Forearm shell of a wrist-driven hand prosthesis. It anchors the lace that closes the fingers. 300 a year, each to a wearer's scan. Datum: wrist axis; x to the fingers, y to the thumb, z out of the back of the hand; mm.

- Forearm with 2 mm lining: a cone, y -36 to 29, z -29 to 31 at x -120; y -27 to 22.5, z -17.5 to 16.5 at x 2.
- Hinge leaf: eye 18 across on the wrist axis, narrowing to 12 wide at x -18; 5 thick, inner face at y -31.55, sloping 3.5° outward behind x -32, running to x -74; M3 countersunk screws at x -32 and -44.
- Lace reel: flange 23 across, 1.2 thick; seat at (-37.5, 4.8, 52.5), normal (0.33, -0.58, 0.75); front toward (0.92, 0, -0.40), where the lace leaves in two runs 17 apart; one M2.5 screw 14.3 behind its centre. Its knob is pulled up to release.
- Strap 20 wide at x -93.5, bridging the thumb side; M3 screws.
- Lining screw, M3, on the back at x -98, y 1.6, under an 8 mm countersunk washer, into a nut with a 6 mm square neck on the skin side.
- Lace pull 320 N; wrist 8 N m; hinge tilt 11 N m.
- End within 130 of the axis.

Every cuff differs, so it is printed in PA12 from the scan, with no mould or lay-up.

The band reaches about 113 mm from the wrist. At the strap 8 N m becomes 8,000 / 93.5 = 86 N; it is screwed to flat pads with inserts. The thumb side stays open so that the arm goes in.

A strut on the little-finger side holds the hinge leaf in a closed sheath, with about 3 mm of nylon outside it. The leaf bears on a 3 mm ledge and, at its far end, on the outer skin, so the tilt spreads along the strut.

A pedestal lifts the reel. The lace pulls the flange against a curb 4 mm thick and 19 mm wide, with an estimated 40 MPa at its root, so the small screw need not take the pull. A lip holds the flange's front when the knob is pulled up.

Pedestal and thick band are hollow to save mass; 5 mm holes let the powder out under the lining.

The part in FreeCAD (millimetres):

```python
"""Cuff."""

import math
import FreeCAD as App
import Part
from FreeCAD import Vector

fit = 0.2
lead_in = 0.4
washer_d, washer_land, washer_sunk, washer_hole_d = 8, 0.35, 0.15, 4.3
anchor_flats = 6
anchor_play = 0.15
cuff_anchor_seat = 3.5
leaf_eye_d, leaf_play = 18, 0.2  # the eye is as wide as its thrust faces need
socket_leaf_y = -26.5
socket_leaf_thick = 4
cuff_leaf_thick, cuff_leaf_width, cuff_leaf_length, cuff_leaf_holes = 5, 12, 74, (32, 44)  # length and holes
cuff_leaf_taper, cuff_leaf_slope, cuff_leaf_edge = 32, 3.5, 0.5  # its inner face falls away with the forearm
strut_ledge, strut_mouth, strut_relief, strut_skin = 20, 27, 0.4, 3.2  # the leaf bears on the strut behind its tip and runs on inside it
sheath_play, ledge_length = 0.3, 3  # the sheath's floor is clear of the leaf but for the ledge, which lies ahead of the mouth and can spring
hinge_play = 0.1
bush_flange = 1
cuff_leaf_y = socket_leaf_y - socket_leaf_thick - hinge_play / 2 - bush_flange
cuff_rows = [(-118, -43, 32, -32, 34.6, 2.3), (-85, -41, 30, -30, 32.6, 2.3), (-55, -40.3, 29, -27, 30, 2.25), (-28, -39.4, 28, -23, 23.5, 2.15), (0, -35, 27, -20, 18, 2.1)]
forearm_rows = [(-120, -36.2, 28.6, -28.8, 30.8, 2.2), (2, -26.8, 22.5, -17.5, 16.5, 2.2)]  # a cone, so that the lining can be cut from sheet; the wall is 4 at the strap and grows to 10 along the strut
cuff_rim_radius = 2
band_skin, band_room_x, band_room_length, band_room_z, band_room_height, band_vent_reach = 1.8, -93, 26, -1, 42, 32  # the thick wall is hollow behind the leaf
cuff_axis = (-4, 3)
cuff_trim = [(-108, 27), (-113, 42), (-113, 72), (-111.5, 110), (-109.5, 150), (-110, 190), (-112, 230), (-112, 270), (-112, 302), (-109, 320), (-99, 324), (-88, 322), (-83.5, 308), (-78.5, 287),
             (-67, 256), (-55.5, 227), (-42, 215), (-28, 211), (-16.5, 209), (-11.5, 201), (-11, 186), (-12.5, 172), (-21, 163), (-35, 158), (-46, 149), (-52.5, 136), (-53.5, 118), (-52, 97), (-57, 74), (-68, 54), (-75, 39), (-80, 28), (-89, 24), (-100, 24)]
cuff_screw, patch_depth, patch_size, patch_shift = (-98, 1.6), 0.3, (18, 12), 3.5
reel_at, reel_way, reel_heading = (-37.5, 4.8, 52.5), (0.33, -0.58, 0.75), (1, -0.17, -0.17)
pedestal_rows = [(-83, -10, 17, 48, 40, 0), (-65, -3, 33, 33, 26, 4), (-51, 2, 43, 29, 17, 22)]  # centre, length, width and tilt
pedestal_top = (25, 14, 1)  # length, width and shift under the seat
pedestal_room, vent_d = [(-75, -5, 26, 29, 23, 0), (-65, -1.5, 33, 23, 16, 4), (-52, 3, 42, 19, 9, 22)], 5  # it is hollow; the powder runs out under the lining
knob_d = 23
reel_flange = 1.2
reel_ear = (-14.3, 0)
reel_ear_d = 7
reel_cup_d = 19.5
seat_thick, hook_wall, hook_width, hook_relief, relief_arc = 5.5, 4, 19, 0.8, 120  # the hook holds the flange against the lace
hook_lip, lip_arc, hook_play = 2, 44, 0.25  # between the two runs of lace
lace_exit_x = 7.8
strap_x = -93.5
strap_width = 20
strap_thick = 2
strap_foot = 5
upper_foot = ((24.8, 23.7), -50)
lower_foot = ((5, -31.6), 12)


def frame(origin, x_dir, z_dir):
    """The placement of a plane with its origin, x direction and normal."""
    return App.Placement(origin, App.Rotation(x_dir, z_dir.cross(x_dir), z_dir, "ZXY"))


def at(x, y, z):
    """A placement without a turn."""
    return App.Placement(Vector(x, y, z), App.Rotation())


def placed(shape, placement):
    return shape.transformed(placement.toMatrix())


def polygon(points):
    """A flat face with the given corners."""
    return Part.Face(Part.makePolygon([*points, points[0]]))


def rounded_rectangle(length, width, radius):
    """The outline of a rectangle with round corners, about the origin."""
    x, y = length / 2 - radius, width / 2 - radius
    arcs = []
    for k, (a, b) in enumerate([(x, -y), (x, y), (-x, y), (-x, -y)]):
        circle = Part.Circle(Vector(a, b, 0), Vector(0, 0, 1), radius)
        arcs.append(Part.ArcOfCircle(circle, (k - 1) * math.pi / 2, k * math.pi / 2))
    edges = []
    for before, arc in zip(arcs[-1:] + arcs, arcs):
        edges += [Part.LineSegment(before.EndPoint, arc.StartPoint).toShape(), arc.toShape()]
    return Part.Wire(edges)


def turned(face, arc):
    """A face on the XZ plane turned about Z, by half the arc to each side."""
    return face.rotated(Vector(0, 0, 0), Vector(0, 0, 1), -arc / 2).revolve(Vector(0, 0, 0), Vector(0, 0, 1), arc)


def spline(points, start, end):
    """A cubic spline through the points at the parameters 0, 1, 2..., with the given derivatives at its ends."""
    last = len(points) - 1
    sums, shares = [points[0] + start * (1 / 3)], [0]
    for i in range(1, last):
        a, c = 1 / 4 if i == 1 else 1 / 6, 1 / 4 if i == last - 1 else 1 / 6
        b = 1 - a - c - a * shares[-1]
        sums.append((points[i] - sums[-1] * a) * (1 / b))
        shares.append(c / b)
    poles = [points[-1], points[-1] - end * (1 / 3)]
    for value, share in zip(sums[::-1], shares[::-1]):
        poles.append(value - poles[-1] * share)
    poles.append(points[0])
    curve = Part.BSplineCurve()
    curve.buildFromPolesMultsKnots(poles[::-1], [4] + [1] * (last - 1) + [4], [float(k) for k in range(last + 1)], False, 3)
    return curve.toShape()


def section(x, y0, y1, z0, z1, n):
    """The outline across X at x. n: 2 is an ellipse, 6 nearly square."""
    y, half, mid, edges = (y0 + y1) / 2, (y1 - y0) / 2, (z0 + z1) / 2, []
    for high in (z1 - mid, z0 - mid):
        turns = [k * math.pi / 400 for k in range(401)]
        rise = [abs(math.sin(t)) ** (2 / n) if 0 < k < 400 else 0 for k, t in enumerate(turns)]
        fine = [Vector(x, y + half * math.copysign(abs(math.cos(t)) ** (2 / n), math.cos(t)), mid + high * r) for t, r in zip(turns, rise)]
        run = [0]
        for a, b in zip(fine, fine[1:]):
            run.append(run[-1] + (b - a).Length)
        points, i = [fine[0]], 0
        for k in range(1, 16):
            s = run[-1] * k / 16
            while run[i + 1] <= s:
                i += 1
            points.append(fine[i] + (fine[i + 1] - fine[i]) * ((s - run[i]) / (run[i + 1] - run[i])))
        points.append(fine[-1])
        way = Vector(0, 0, math.copysign(run[-1] / 16, high))
        edges.append(spline(points, way, way * -1))
    return Part.Wire(edges)


def even(rows, count):
    """Rows at even steps, on curves that pass through the given ones and never overshoot them."""
    steps = [math.hypot(b[0] - a[0], max(abs(v - u) for u, v in zip(a[1:5], b[1:5]))) for a, b in zip(rows, rows[1:])]
    rates = [[(v - u) / h for u, v in zip(a, b)] for a, b, h in zip(rows, rows[1:], steps)]
    slopes = [rates[0], *([2 * p * q / (p + q) if p * q > 0 else 0 for p, q in zip(a, b)] for a, b in zip(rates, rates[1:])), rates[-1]]
    out = []
    for i in range(count):
        s, k = i * sum(steps) / (count - 1), 0
        while k < len(steps) - 1 and s > steps[k]:
            s, k = s - steps[k], k + 1
        t, h = s / steps[k], steps[k]
        out.append([(1 + 2 * t) * (1 - t) ** 2 * a + t * (1 - t) ** 2 * h * p + t * t * (3 - 2 * t) * b + t * t * (t - 1) * h * q
                    for a, b, p, q in zip(rows[k], rows[k + 1], slopes[k], slopes[k + 1])])
    return out


def inset(rows, wall):
    """The rows moved inward by a wall on each side."""
    out = []
    for k, r in enumerate(rows):
        a, b = rows[max(k - 1, 0)], rows[min(k + 1, len(rows) - 1)]
        out.append((r[0], *(r[i] + wall * math.hypot(1, (b[i] - a[i]) / (b[0] - a[0])) * (1 if i % 2 else -1) for i in range(1, 5)), r[5]))
    return out


def lofted(rows, count):
    """A smooth solid along X through the rows."""
    return Part.makeLoft([section(*r) for r in even(rows, count)], True, False, False, 8)


def trimmed_zone(trim, axis, inside):
    """The part of a thick tube about the limb's axis that a trim line bounds, on the side of the point inside."""
    y, z = axis
    steps = [0.0]
    for a, b in zip(trim, trim[1:] + trim[:1]):
        steps.append(steps[-1] + math.hypot(b[0] - a[0], 0.55 * ((b[1] - a[1] + 180) % 360 - 180)))
    rails = []
    for r in (6, 70):
        rail = Part.BSplineCurve()
        rail.interpolate(Points=[Vector(x, y + r * math.cos(math.radians(a)), z + r * math.sin(math.radians(a))) for x, a in trim],
                         PeriodicFlag=True, Parameters=steps)
        rails.append(rail)
    along = frame(Vector(-140, y, z), Vector(0, 1, 0), Vector(1, 0, 0))
    tube = placed(Part.makeCylinder(60, 160).cut(Part.makeCylinder(9, 160)), along)
    parts = tube.generalFuse([rails[0].makeRuledSurface(rails[1]).toShape()])[0]
    return next(s for s in parts.Solids if s.isInside(inside, 1e-6, False))


def outer_rim(shell, body):
    """The edges along which a shell cut from the body was trimmed, on its outside."""
    skin, seams = body.Shells[0], Part.makeCompound(body.Edges)
    rim = []
    for e in shell.Edges:
        spot = Part.Vertex(e.valueAt(e.FirstParameter + 0.4 * (e.LastParameter - e.FirstParameter)))
        if skin.distToShape(spot)[0] < 0.01 and seams.distToShape(spot)[0] > 0.01:
            rim.append(e)
    return rim


def seat(body, x, y):
    """The plane that touches a body over the point x, y."""
    line = Part.makeLine(Vector(x, y, -200), Vector(x, y, 200))
    point = max((v.Point for v in line.common(body).Vertexes), key=lambda hit: hit.z)
    face = min(body.Faces, key=lambda f: f.distToShape(Part.Vertex(point))[0])
    normal = face.normalAt(*face.Surface.parameter(point))
    if normal.z < 0:
        normal = normal * -1
    return frame(point, Vector(0, 1, 0).cross(normal), normal)


def both_sides(half):
    """A whole outline, the same on both sides of the x axis, from its half at positive y."""
    return [(x, -y) for x, y in half] + half[::-1]


def liner_screw_hole(anchor_seat):
    """A countersink for the washer outside, and inside a square pocket that keeps the nut from turning."""
    rim, neck, side = washer_d / 2 + 0.1, washer_hole_d / 2, anchor_flats + 2 * anchor_play
    land = washer_sunk + washer_land - 0.1
    corners = [(0, 1), (rim, 1), (rim, -land), (neck, neck - rim - land), (neck, -anchor_seat), (0, -anchor_seat)]
    hole = polygon([Vector(x, 0, z) for x, z in corners]).revolve(Vector(0, 0, 0), Vector(0, 0, 1), 360)
    pocket = Part.Face(rounded_rectangle(side, side, 0.4)).extrude(Vector(0, 0, -4))
    return hole.fuse(pocket.translated(Vector(0, 0, -anchor_seat)))


def leaf_neck(end, play=0):
    """The corners of the cuff leaf's neck, whose flanks touch the eye and reach the shank's width at end."""
    eye, side = leaf_eye_d / 2 + play, cuff_leaf_width / 2 + play
    turn = math.atan2(side, end) + math.acos(eye / math.hypot(end, side))
    return both_sides([(eye * math.cos(turn), eye * math.sin(turn)), (end, side)])


def leaf_seat(length, width, low, high):
    """Room for a leaf's shank, between two heights over its inner face; its round end takes the thrust of the lace."""
    end, r = length - width / 2, width / 2 + leaf_play
    a, b, c, d = Vector(0, -r, low), Vector(end, -r, low), Vector(end, r, low), Vector(0, r, low)
    outline = Part.Wire([
        Part.makeLine(a, b),
        Part.Arc(b, Vector(end + r, 0, low), c).toShape(),
        Part.makeLine(c, d),
        Part.Arc(d, Vector(-r, 0, low), a).toShape(),
    ])
    return Part.Face(outline).extrude(Vector(0, 0, high - low))


cuff_leaf_plane = frame(Vector(0, cuff_leaf_y, 0), Vector(-1, 0, 0), Vector(0, -1, 0))
cuff_leaf_underside = App.Placement(Vector(cuff_leaf_taper, 0, 0), App.Rotation(Vector(0, 1, 0), -cuff_leaf_slope))

cuff_body = lofted(cuff_rows, 12)


def forearm(depth):
    """The room for the forearm, so deep inside the cuff's wall."""
    return lofted(inset(forearm_rows, depth), 2)


cuff_zone = trimmed_zone(cuff_trim, cuff_axis, Vector(-90, -35, 0))

reel_plane = frame(Vector(*reel_at), Vector(*reel_heading), Vector(*reel_way))


def reel_outline(grown, nose):
    """A disc drawn out to an ear, and forward by nose."""
    big, small, ear = knob_d / 2 + grown, reel_ear_d / 2 + grown, Vector(*reel_ear, 0)
    spread = math.acos((big - small) / ear.Length)
    a, b = (Vector(-math.cos(turn), -math.sin(turn), 0) for turn in (spread, -spread))
    front, left, right = Vector(nose, 0, 0), Vector(0, big, 0), Vector(0, -big, 0)
    left_mid = (b + Vector(0, 1, 0)).normalize() * big
    right_mid = (a + Vector(0, -1, 0)).normalize() * big
    return Part.Wire([
        Part.makeLine(a * big, ear + a * small),
        Part.Arc(ear + a * small, ear + Vector(-small, 0, 0), ear + b * small).toShape(),
        Part.makeLine(ear + b * small, b * big),
        Part.Arc(b * big, left_mid, left).toShape(),
        Part.makeLine(left, front + left),
        Part.Arc(front + left, front + Vector(big, 0, 0), front + right).toShape(),
        Part.makeLine(front + right, right),
        Part.Arc(right, right_mid, a * big).toShape(),
    ])


def reel_seat():
    """The floor under the reel, and the hook at its front: a curb that the flange bears on, with a round relief at its root, and a lip over the flange."""
    wall, nose, under = knob_d / 2 + 0.1, reel_cup_d / 2 + 0.4, reel_flange + hook_play
    outline = reel_outline(-0.3, hook_wall + 0.4)
    curb = Part.Face(outline).extrude(Vector(0, 0, under)).cut(Part.makeCylinder(wall, under))
    x, low, high = lace_exit_x + fit, hook_width / 2, hook_width / 2 - under / math.tan(math.radians(30))
    ends = polygon([Vector(x, -low, 0), Vector(x, low, 0), Vector(x, high, under), Vector(x, -high, under)])
    curb = curb.common(ends.extrude(Vector(knob_d, 0, 0)))  # its ends run out beside the lace's exits
    corners = [(wall + hook_wall - 0.6, under), (wall + hook_wall - 2, under + hook_lip), (nose, under + hook_lip), (nose, under + lead_in), (nose + lead_in, under)]
    lip = turned(polygon([Vector(r, 0, z) for r, z in corners]), lip_arc)
    curb = curb.fuse(lip).removeSplitter()
    foot = reel_outline(-0.3 - seat_thick * math.tan(math.radians(25)), hook_wall + 0.4)
    floor = Part.makeLoft([outline, foot.translated(Vector(0, 0, -seat_thick))], True, True)
    circle = Part.makeCircle(hook_relief, Vector(wall - hook_relief, 0, 0), Vector(0, 1, 0))
    relief = turned(Part.Face(Part.Wire([circle])), relief_arc)
    return floor.cut(relief).fuse(curb).removeSplitter()


def horn(rows, top=None):
    """A loft through the pedestal's rows, and on to its top under the reel's seat."""
    sections = []
    for *centre, length, width, tilt in rows:
        turn = App.Rotation(Vector(1, 0, 0), tilt) * App.Rotation(Vector(0, 1, 0), tilt)
        sections.append(placed(rounded_rectangle(length, width, 0.45 * width), App.Placement(Vector(*centre), turn)))
    if top:
        length, width, shift = top
        sections.append(placed(rounded_rectangle(length, width, 0.45 * width), reel_plane * at(shift, 0, -seat_thick / 2)))
    return Part.makeLoft(sections, True, False, False, 8)


def strap_seat(foot, side):
    """The face of the cuff's pad under a strap's screw; x runs along the strap, and z outward."""
    (y, z), heading = foot
    along, out = (Vector(0, math.cos(math.radians(a)), math.sin(math.radians(a))) for a in (heading, heading + 90 * side))
    return frame(Vector(strap_x, y, z), along, out) * at(0, 0, -strap_thick / 2)


strap_seats = [strap_seat(upper_foot, 1), strap_seat(lower_foot, -1)]

cuff_seat = seat(cuff_body, *cuff_screw) * at(0, 0, -patch_depth)


def strut_sheath():
    """The room for the cuff's leaf: closed all round behind the strut's tip"""
    room = leaf_seat(cuff_leaf_length, cuff_leaf_width, -sheath_play, cuff_leaf_thick)
    below = Part.makeBox(120, 40, 20, Vector(-60, -20, -20 - sheath_play))
    room = room.cut(placed(below, cuff_leaf_underside)).Solids[0]
    room = room.makeFillet(cuff_leaf_edge + leaf_play, [e for e in room.Edges if e.CenterOfMass.z > cuff_leaf_thick - 0.01])
    mouth = leaf_seat(strut_mouth, cuff_leaf_width, 1, 12)
    # ahead of the ledge it opens out round the leaf's neck
    neck = polygon([Vector(x, y, -strut_relief) for x, y in leaf_neck(strut_ledge, leaf_play)]).extrude(Vector(0, 0, 12))
    room = room.fuse(mouth).fuse(neck).removeSplitter()
    room = room.cut(Part.makeBox(ledge_length, leaf_eye_d, strut_relief, Vector(strut_ledge, -leaf_eye_d / 2, -strut_relief)))
    # lets the powder out, under the lining
    vent = Part.makeCylinder(vent_d / 2, 8, Vector(cuff_leaf_length - vent_d, 0, cuff_leaf_thick - 1 - 8))
    return room.fuse(vent).removeSplitter()


def band_room():
    """Two holes let the powder out, under the lining."""
    side = frame(Vector(0, cuff_axis[0], 0), Vector(1, 0, 0), Vector(0, -1, 0))
    room = Part.Face(rounded_rectangle(band_room_length, band_room_height, 8)).extrude(Vector(0, 0, 50))
    room = placed(room, side * at(band_room_x, band_room_z, 0))
    room = room.common(lofted(inset(cuff_rows, band_skin), 12)).cut(forearm(-band_skin))
    for z in (-band_room_height / 4, band_room_height / 4):
        room = room.fuse(Part.makeCylinder(vent_d / 2, band_vent_reach, Vector(band_room_x, cuff_axis[0], band_room_z + z), Vector(0, -1, 0)))
    return room


# the sunk field round the lining's screw
patch = Part.Face(rounded_rectangle(*patch_size, 1)).extrude(Vector(0, 0, 20))
patch = patch.translated(Vector(cuff_screw[0] + patch_shift, cuff_screw[1], 20))
patch = patch.cut(lofted(inset(cuff_rows, patch_depth), 12))

# carries the reel
pedestal = horn(pedestal_rows, pedestal_top).cut(horn(pedestal_room))
boss = Part.makeCylinder(reel_ear_d / 2, 6, Vector(*reel_ear, -6))  # boss round the insert
boss_foot = Part.makeCone(1, reel_ear_d / 2, 2.5, Vector(*reel_ear, -6 - 2.5))
head = reel_seat().fuse(boss).fuse(boss_foot).removeSplitter()
pedestal = pedestal.fuse(placed(head, reel_plane)).cut(forearm(-0.5))

cuff = cuff_body.cut(forearm(0)).common(cuff_zone).Solids[0]
cuff = cuff.makeFillet(cuff_rim_radius, outer_rim(cuff, cuff_body))
cuff = cuff.cut(patch)
cuff = cuff.cut(band_room())
cuff = cuff.fuse(pedestal)
x, y, z = pedestal_room[1][:3]
cuff = cuff.cut(Part.makeCylinder(vent_d / 2, 15, Vector(x, y, z - 15)))
# for an M2.5 insert
cuff = cuff.cut(placed(Part.makeCylinder(3.5 / 2, 5, Vector(*reel_ear, -5)), reel_plane))
cuff = cuff.cut(placed(liner_screw_hole(cuff_anchor_seat), cuff_seat))

# flat pads under the strap's ends, with M3 inserts
length, width, spread = 2 * strap_foot - 2, strap_width - 2, 2.6 * math.tan(math.radians(15))
pad_foot = rounded_rectangle(length + 2 * spread, width + 2 * spread, 2 + spread).translated(Vector(0, 0, -2.6))
pad = Part.makeLoft([rounded_rectangle(length, width, 2), pad_foot], True, True)
for place in strap_seats:
    cuff = cuff.fuse(placed(pad, place))
for place in strap_seats:
    cuff = cuff.cut(placed(Part.makeCylinder(4 / 2, 8, Vector(0, 0, -8)), place))

# the lace bends the leaf onto the ledge near the tip and against the outer skin at its end
cuff = cuff.cut(placed(strut_sheath(), cuff_leaf_plane))
top, depth = cuff_leaf_thick + strut_skin, strut_skin + 2 * cuff_leaf_thick
for x in cuff_leaf_holes:
    screw = Part.makeCylinder(6.9 / 2, 3, Vector(x, 0, top))
    screw = screw.fuse(Part.makeCone(0, 6.72 / 2, 6.72 / 2, Vector(x, 0, top - 6.72 / 2)))
    screw = screw.fuse(Part.makeCylinder(3.4 / 2, depth, Vector(x, 0, top - depth)))
    cuff = cuff.cut(placed(screw, cuff_leaf_plane))

result = cuff
Part.show(result)
```
